Four cranks swing the legs of a walking toy. Each joins a plastic shaft to a leg pin. Datum: the shaft's axis.

- Shaft end: a key of 5.2 x 2.8 mm, split through its middle by a 1.8 mm slit, between a shoulder and two spring barbs 3.2 mm apart. The key's long way points at the pin.
- Pin: an M3 screw, 14 mm from the shaft, head on the body side. It must stand firmly square, and a washer outside helps to clamp it. The leg turns on the screw.
- Torque: 0.11 N m when a leg is held, which is 8 N at the pin.
- The motor's turning stub, 5.4 mm across with its axis 24 mm from the shaft, must be passed in each turn.
- Pupils press the crank on and take it off by hand.
- 16,000 a year, also sold as spares.

A flat link at 16,000 a year, with 3.2 mm between shoulder and barbs, suits 3 mm MDF cut by laser: no tooling and a cheap spare.

It is 14 mm wide with round ends, 28 mm long. The far end reaches 14 + 7 = 21 mm, and the stub begins at 24 - 2.7 = 21.3 mm, so the width has no room to grow there.

The keyed hole is 5.2 x 2.8 mm, with nibs 2.6 mm apart that crush on the key and take up play. With the slit deducted, the flats turn 110 N mm into about 8.5 MPa at the key's corners. That is the hardest-worked place and should be tested. Around the hole at least 4 mm of wood remains.

The pin hole is 2.8 mm, so the M3 screw forms its own thread. The washer, run up tight, clamps the crank against the screw's head and keeps the pin square.

CAD program (build123d, mm):

```python
"""Crank."""

from build123d import *

BOARD = 3
TIGHT = 0.2  # where the board's thickness plays no part, nibs stand this much too close and crush
NIB_R = 0.6
KEY_WIDTH, KEY_THICK, KEY_NIB_PITCH = 5.2, 2.8, 3.4  # the crank's seat: its flats press 8.5 MPa on the board with the motor stalled, 1.2 walking
THROW, CRANK_WIDTH = 14, 14  # each step lifts the body 14 and the free foot 28, and a turn carries the robot 56
PIN_PILOT = 2.8  # the M3 pin forms its thread in crank and washers; the inner washer, run up tight, clamps the crank to the head


def gripping(opening, gap, pairs, pitch):
    """An opening along x with pairs of nibs, gap apart, on its two long sides."""
    with BuildSketch(mode=Mode.PRIVATE) as grip:
        add(opening)
        with GridLocations(pitch, gap + 2 * NIB_R, pairs, 2):
            Circle(NIB_R, mode=Mode.SUBTRACT)
    return grip.face()


with BuildPart() as crank:
    with BuildSketch():
        with Locations((THROW / 2, 0)):
            SlotCenterToCenter(THROW, CRANK_WIDTH)
        add(gripping(Face(Wire.make_rect(KEY_WIDTH, KEY_THICK)), KEY_THICK - TIGHT, 2, KEY_NIB_PITCH), mode=Mode.SUBTRACT)
    extrude(amount=BOARD)
    with Locations((THROW, 0)):
        Hole(PIN_PILOT / 2)

result = crank.part
```
